Brush drive for a tracked pool robot:

- It takes power from a ring gear in the track wheel and turns one half of the scrubbing brush at 81 rpm.
- Datum: own axis, z outward, with z = 0 at 162 mm from the robot's midplane.
- Ring: 56 internal teeth, module 2, 20°, from z −1 to 13, where the wheel's web begins. Its gaps narrow toward the web at 0.7° a side, and its tips and roots have a draft of 0.5°. Centre distance 37 mm.
- Brush speed: 56/19 of the wheel's.
- Plain bush in the side wall: bore 15.26 mm, narrowing inward at 0.5° a side, from z −0.4 to −17.1.
- Brush end: face at z −17.4, with a hexagonal socket 12.06 mm across flats and 14 mm deep, narrowing inward at 0.5° a side. Behind it is a pilot for a 3.5 × 16 mm screw, driven from outside.
- Worst torque: 2.3 N m, when the brush jams and the motor gives its peak.
- Sandy pool water, no grease.
- Needed: 40,000 a year.

The ratio fixes 19 teeth of module 2. At 2.3 N m they carry 2.3 / 0.019 = 121 N. Acetal runs wet without grease, and one injection moulding can join teeth, journal and driving hexagon, so no joint between them can slip.

The teeth are 12 mm wide and end 1 mm short of the wheel's web. Behind them the gear is dished to a 3 mm web, because a solid disc would sink as it cools and spoil the teeth.

The journal starts at 15 mm and tapers with the bush, so the play stays at about 0.15 mm a side. The hexagon is 12 mm across flats and 14 mm long, and narrows at 0.5° to slide home.

An 8 mm bore hollows the journal and takes the screw's head down to a 2.5 mm floor at the hexagon's end. The hexagon's hollow section then sees about 9 MPa in torsion, which is low for acetal.

The part in FreeCAD (millimetres):

```python
"""Brush pinion. Pinion, journal and driving hexagon in one, built from the inner face of its teeth."""

import math
import FreeCAD as App
import Part
from FreeCAD import Vector

CLEAR = {2.9: 3.3, 3.5: 4, 4.2: 4.6}  # thread-forming screw: its clearance hole
WALL = 3
MODULE, BACKLASH = 2, 0.15  # on each gear of a pair
BRUSH_TEETH = 19
PINION_X, PINION_W = 162, 12
BRUSH_X, BRUSH_L = 4.6, 138
BRUSH_FLANGE, BRUSH_HEX, HEX_DEPTH = 2, 12, 14
BRUSH_END = BRUSH_X + BRUSH_L + BRUSH_FLANGE
JOURNAL_D = 15


def polar(r, degrees, height):
    return Vector(r * math.cos(math.radians(degrees)), r * math.sin(math.radians(degrees)), height)


def taper(height, draft):
    return abs(height) * math.tan(math.radians(draft))


def rod(d, start, end, draft):
    """A boss or hole of diameter d at height start; it narrows toward end by the draft."""
    return Part.makeCone(d / 2, d / 2 - taper(end - start, draft), abs(end - start),
                         Vector(0, 0, start), Vector(0, 0, math.copysign(1, end - start)))


def hexagon(flats, height):
    return Part.makePolygon([polar(flats / math.sqrt(3), 60 * k, height) for k in (0, 1, 2, 3, 4, 5, 0)])


def gear_outline(teeth, root, tip, thinner, height):
    """Involute teeth between the radii root and tip, the first along +x, each thinner than the standard one."""
    pitch = MODULE * teeth / 2
    base = pitch * math.cos(math.radians(20))

    def involute(r):
        a = math.acos(base / max(r, base))
        return math.tan(a) - a

    def half(r):
        return math.degrees((math.pi * MODULE / 2 - thinner) / 2 / pitch + involute(pitch) - involute(r))

    radii, edges = (root, (max(root, base) + tip) / 2, tip), []
    for k in range(teeth):
        middle = 360 * k / teeth
        rising = [polar(r, middle - half(r), height) for r in radii]
        falling = [polar(r, middle + half(r), height) for r in radii[::-1]]
        following = polar(root, middle + 360 / teeth - half(root), height)
        edges += [Part.Arc(*rising).toShape(), Part.LineSegment(rising[-1], falling[0]).toShape(),
                  Part.Arc(*falling).toShape(), Part.LineSegment(falling[-1], following).toShape()]
    return Part.Wire(edges)


def gear(teeth, root, tip, thinner, start, end, draft):
    t = taper(end - start, draft)
    return Part.makeLoft([gear_outline(teeth, root, tip, thinner, start),
                          gear_outline(teeth, root - t, tip - t, thinner + 2.8 * t, end)], True, True)


def brush_hex(start, end):
    """The hexagon that drives a brush; it narrows toward end."""
    return Part.makeLoft([hexagon(BRUSH_HEX, start),
                          hexagon(BRUSH_HEX - 2 * taper(end - start, 0.5), end)], True, True)


pitch, shoulder = MODULE * BRUSH_TEETH / 2, BRUSH_END - PINION_X
pinion = gear(BRUSH_TEETH, pitch - 1.25 * MODULE, pitch + MODULE, BACKLASH, 0, PINION_W, 0.5)
pinion = pinion.cut(rod(27.6, WALL, PINION_W + 1, -1))
pinion = pinion.fuse(rod(JOURNAL_D, 0, shoulder, 0.5))
pinion = pinion.fuse(brush_hex(shoulder, shoulder - HEX_DEPTH))
pinion = pinion.cut(rod(8, shoulder - HEX_DEPTH + 2.5, PINION_W, -0.5))
pinion = pinion.cut(Part.makeCylinder(CLEAR[3.5] / 2, 50, Vector(0, 0, -50)))

result = pinion
Part.show(result)
```
